Should a robot's turning axis run away, a pin under its turret strikes this fixed stop through a rubber-like buffer, from either side.

Requirements, from the centre of the seat (x along the blow, y toward the turning axis, z up):
- Seat between two iron cheeks 80.1 mm apart and 19 mm high, running from y = −11 to +28, with 10 mm corner radii at the +28 end. M12 threads at x = ±26.
- Carry two buffers, 40 mm across and 20 mm high, with M8 × 10 studs, centred at y = −1, z = 42.
- At the end of normal travel the pin's near side is 34 mm from x = 0; it must not touch a buffer.
- Turret underside at z = 69.
- Blow: 23 kN at z = 42.
- An 8 mm wide setting key must find x = 0 from above.
- 300 a year.

The 23 kN blow should reach the cheeks directly and not shear the screws. The foot is therefore 80 mm long and 20 mm high, a close fit between them. Over the 29 mm of depth that they share, the mean pressure is about 42 MPa.

A post 22 mm thick and 36 mm deep rises from the foot to 62 mm above the seat. With a buffer on each side it reaches x = ±31, so 3 mm stays free in normal travel. At the post's root the bending is 23 kN × 22 mm over 2,904 mm³, or 174 MPa before the notch effect of the square corner. That calls for heat-treated 42CrMo4, milled from flat bar.

One M8 thread through the post takes both studs, with 2 mm between them. The M12 heads sit in 12 mm deep counterbores. An 8 mm wide, 5 mm deep groove across the top takes the setting key.

The part in build123d (millimetres):

```python
"""Stop block."""

from collections import namedtuple
from build123d import *

MARK_W, MARK_DEPTH, MARK_L = 8, 5, 16  # the setting key's groove: its width, its depth, and how much longer than the block's depth it is cut, so that it runs out at both ends
STOCK = 3
STOP_BLOCK = (80, 36, 20)
STOP_POST = 22
STOP_POST_H = 62
STOP_BUFFER_AT = (-1, 42)
WAIST_BUFFER = (40, 20, 8, 10)
PITCH = {3: 0.5, 4: 0.7, 5: 0.8, 6: 1, 8: 1.25, 10: 1.5, 12: 1.75, 16: 2}
UPRIGHT = (Align.CENTER, Align.CENTER, Align.MIN)


def corners(w, h, about=(0, 0)):
    return [(about[0] + i * w / 2, about[1] + j * h / 2) for i, j in ((1, 1), (-1, 1), (-1, -1), (1, -1))]


def face(x, y, z, out):
    """A plane on a face whose normal is out: "+Z", "-X", ... or a vector."""
    normal = Vector([(1 if out[0] == "+" else -1) * (out[1] == a) for a in "XYZ"]) if isinstance(out, str) else Vector(out)
    along = Vector(0, 0, 1) if abs(normal.X * normal.Y) > 1e-6 else Vector(0, 1, 0) if abs(normal.X) > 0.9 else Vector(1, 0, 0)
    return Plane((x, y, z), along, normal)


Pad = namedtuple("Pad", "face size rise", defaults=(2 * STOCK,))  # a faced circle d, or rectangle (w, h, r)
Seat = namedtuple("Seat", "face d depth lead", defaults=(0.5,))  # a bore, with its lead-in chamfer
Holes = namedtuple("Holes", "face spots d depth kind sink pitch", defaults=("through", None, None))  # kind: through, ream, tap, blind, blind tap, blind ream
AT_CENTRE = [(0, 0)]


def zero_mark(plane, radius, angle, length=MARK_L):
    """A radial notch in a face."""
    return Pad(Plane(plane.location * Rot(0, 0, angle) * Pos(radius, 0, -MARK_DEPTH)), (length, MARK_W, 3), MARK_DEPTH + 1)


STOP_SCREWS = [(-26, 0), (26, 0)]
STOP_BLOCK_BOLTS = Holes(face(0, 0, STOP_BLOCK[2], "+Z"), STOP_SCREWS, 13.5, STOP_BLOCK[2], sink=(20, 12))
STOP_MARK = zero_mark(face(0, 0, STOP_POST_H, "+Z"), 0, 90, STOP_BLOCK[1] + MARK_L)
STOP_SIDES = face(STOP_POST / 2, *STOP_BUFFER_AT, "+X"), face(-STOP_POST / 2, *STOP_BUFFER_AT, "-X")
STOP_BUFFERS = Holes(STOP_SIDES[0], AT_CENTRE, WAIST_BUFFER[2], STOP_POST, "tap")


def outline(points):
    """A face through points (x, y), or (x, y, radius) where the corner is round."""
    with BuildSketch() as shape:
        area = sum(a[0] * b[1] - b[0] * a[1] for a, b in zip(points, points[1:] + points[:1]))
        Polygon(*[p[:2] for p in (points if area > 0 else points[::-1])], align=None)
        for x, y, radius in [p for p in points if len(p) > 2]:
            fillet(shape.vertices().sort_by_distance((x, y, 0))[0], radius)
    return shape.sketch


def rounded(w, h, r, about=(0, 0)):
    return outline([(*p, r) for p in corners(w, h, about)])


def turned(profile, on=Plane.XY):
    """A solid of revolution about the plane's normal, through (diameter, z) or (diameter, z, radius)."""
    with BuildPart() as solid:
        revolve(Plane.XZ * outline([(p[0] / 2, *p[1:]) for p in profile]), Axis.Z)
    return solid.part.moved(on.location)


def tap_drill(holes):
    """Diameter and full depth of the drill that goes before a tap."""
    pitch = holes.pitch or PITCH[holes.d]
    return round(holes.d - pitch + 0.01, 1), holes.depth + (2.5 * pitch if holes.kind == "blind tap" else 0)


def cutters(feature):
    """The metal that a machined feature takes away."""
    if isinstance(feature, Pad):
        shape = rounded(*feature.size) if isinstance(feature.size, tuple) else Face(Wire.make_circle(feature.size / 2))
        return [Solid.extrude((feature.face * shape).face(), feature.face.z_dir * feature.rise)]
    if isinstance(feature, Seat):
        d, lead = feature.d, feature.lead
        mouth = [(d, -lead), (d + 2 * lead + 2, 1), (d, 1), (d, STOCK)] if lead else [(d, STOCK)]
        return [turned([(0, -feature.depth), (d, -feature.depth), *mouth, (0, STOCK)], feature.face)]
    d, depth = feature.d, feature.depth
    if feature.kind == "blind tap":
        core, deep = tap_drill(feature)
        end = [(0, -deep - 0.18 * core), (core, -deep), (core, -depth), (d, -depth)]
    elif feature.kind == "blind ream":
        end = [(0, -depth - 1 - 0.18 * d), (d - 0.2, -depth - 1), (d - 0.2, -depth), (d, -depth)]
    elif feature.kind == "blind":
        end = [(0, -depth - 1 - 0.3 * d), (d, -depth - 1)]
    else:
        end = [(0, -depth - 0.5), (d, -depth - 0.5)]
    wide, sunk = feature.sink or (d, 0)
    hole = turned([*end, *([(d, -sunk), (wide, -sunk)] if sunk else []), (wide, STOCK), (0, STOCK)])
    return [hole.moved(feature.face.location * Pos(*spot)) for spot in feature.spots]


def machine(*features):
    """Cuts these features out of the part that is being built."""
    add([cutter for feature in features for cutter in cutters(feature)], mode=Mode.SUBTRACT)


with BuildPart() as stop:
    Box(*STOP_BLOCK, align=UPRIGHT)
    Box(STOP_POST, STOP_BLOCK[1], STOP_POST_H, align=UPRIGHT)
    machine(STOP_BLOCK_BOLTS, STOP_BUFFERS, STOP_MARK)

result = stop.part
```
